A wheel is wanted for the last intermediate gear of a 12 kg·cm servo, where it feeds 0.43 N·m at stall into the pinion it sits on. That pinion offers a toothed spigot, 5.025 mm over its tips and 2.0 mm long, above a 5.85 mm shoulder. Taking the shoulder as zero height, an 11-tooth pinion of module 0.3, 20°, +0.4 shift and 4.1 mm tip diameter drives the wheel from 6.75 mm away; other gears turn below −0.3 and above +2.3 mm, and a 6.9 mm shaft stands 9.4 mm from the wheel's axis. It runs in grease, and the yearly quantity is 50,000.

Mesh force is 0.43 / 0.0051 = 84 N, high for module 0.3, so face width and hardness come first. The wheel uses the spigot's full 2.0 mm and keeps 0.3 mm from the gears above and below. Case-hardened 16MnCr5 serves for the flanks.

The centre distance gives 2 x 6.75 / 0.3 − 11 = 34 teeth, with −0.4 shift to balance the pinion. At 10.55 mm over the tips it clears the nearby shaft by 9.4 − 3.45 − 5.275 = 0.675 mm.

The wheel is turned and hobbed as a plain disc. Its bore is ground to 5.0 mm after hardening, because the 0.025 mm press on the spigot is all that carries the torque, and hardening would disturb a finished bore. A 0.05 mm chamfer on the lower side leads the spigot in.

The part in CadQuery (millimetres):

```python
"""Fourth wheel."""

from math import acos, cos, degrees, pi, radians, sin, tan
import cadquery as cq

wheels = {  # module, teeth, shift, tip_d
    1: (0.3, 32, -0.45, 9.95),
    2: (0.3, 32, -0.3, 10.0),
    3: (0.3, 32, -0.45, 9.95),
    4: (0.3, 34, -0.4, 10.55),
    5: (0.4, 35, -0.35, 14.5),  # on the output
}
pressure_angle, backlash = 20, 0.015  # the backlash comes off every tooth
wheel_z = {1: (23.9, 24.8), 2: (25.4, 26.4), 3: (23.9, 25.1), 4: (21.6, 23.6), 5: (17.6, 21.3)}
wheel_bore = {1: 5.0, 2: 3.2, 3: 3.6, 4: 5.0}  # the pinion's teeth, cut down, are pressed into it
gear_chamfer = 0.1


def polar(start, length, angle):
    return (start[0] + length * cos(radians(angle)), start[1] + length * sin(radians(angle)))


def root_d(module, teeth, shift):
    return module * (teeth - 2.5 + 2 * shift)


def toothed(module, teeth, shift, tip_d):
    """The outline of an involute gear, with one tooth on +X. The hob's root fillets are left out"""
    pressure = radians(pressure_angle)
    pitch_r, tip_r, root_r = module * teeth / 2, tip_d / 2, root_d(module, teeth, shift) / 2
    base_r = pitch_r * cos(pressure)
    mid_r = (base_r + tip_r) / 2
    thick = module * (pi / 2 + 2 * shift * tan(pressure)) - backlash

    def flank(r, side, tooth):
        roll = acos(min(base_r / r, 1))
        half = thick / (2 * pitch_r) + tan(pressure) - pressure - tan(roll) + roll
        return polar((0, 0), r, tooth * 360 / teeth + side * degrees(half))

    outline = cq.Workplane("XY").moveTo(*flank(root_r, -1, 0))
    for k in range(teeth):
        outline = (
            outline.lineTo(*flank(base_r, -1, k))
            .threePointArc(flank(mid_r, -1, k), flank(tip_r, -1, k))
            .threePointArc(polar((0, 0), tip_r, k * 360 / teeth), flank(tip_r, 1, k))
            .threePointArc(flank(mid_r, 1, k), flank(base_r, 1, k))
            .lineTo(*flank(root_r, 1, k))
            .threePointArc(polar((0, 0), root_r, (k + 0.5) * 360 / teeth), flank(root_r, -1, k + 1))
        )
    return outline.close()


n = 4

wheel = (
    toothed(*wheels[n])
    .extrude(wheel_z[n][1] - wheel_z[n][0])
    .faces(">Z")
    .workplane(origin=(0, 0, 0))
    .hole(wheel_bore[n])
)
result = (
    wheel.faces(">Z" if n == 1 else "<Z")
    .edges(cq.selectors.NearestToPointSelector((0, 0, 0)))
    .chamfer(gear_chamfer / 2)
)
```
